- Closes the service opening under a tilting beam, through which a motor and its gear are fitted.
- Datum: centre of the opening, which is 210 x 270 mm with 20 mm corners.
- The surface round it is flat for 147 mm to either side along the 210 mm direction, and for 159 mm along the other.
- Six M5 threads in the 6 mm floor: 120 mm to either side, at -135, 0 and 135 mm along the long direction.
- It carries only its own weight, but in every position, as the beam tilts 105° both ways.
- Dry hall; it keeps out dust and fingers, not water.
- Opened for service only. Twenty a year.

With no load but its own weight, about 1.3 kg, a flat sheet is enough. I use 2 mm DC01, laser-cut and painted. The surface it lies on is flat, so the cover needs no folded edge, and six screws keep the gap shut.

It measures 264 x 304 mm. That overlaps the opening by 27 mm at the screwed sides and 17 mm at the other two, and stays on the flat part of the floor. The screw holes lie 12 mm from the edge and are 5.5 mm wide, which takes up small errors between their pattern and the threads. The corners have a 4 mm radius, since people reach under the beam.

The part in OpenSCAD (millimetres):

```openscad
// Hatch cover.

$fn = 96;

SHEET_T = 2;
HATCH_COVER = [264, 304];
HATCH_SCREWS = [for (x = [-120, 120], y = [-135, 0, 135]) [x, y]];
CLEAR_M5 = 5.5;
CORNER_R = 4;

module rounded_rectangle(size, r) {
    offset(r = r)
        square([size[0] - 2 * r, size[1] - 2 * r], center = true);
}

linear_extrude(height = SHEET_T)
    difference() {
        rounded_rectangle(HATCH_COVER, CORNER_R);
        for (p = HATCH_SCREWS)
            translate(p)
                circle(d = CLEAR_M5);
    }
```
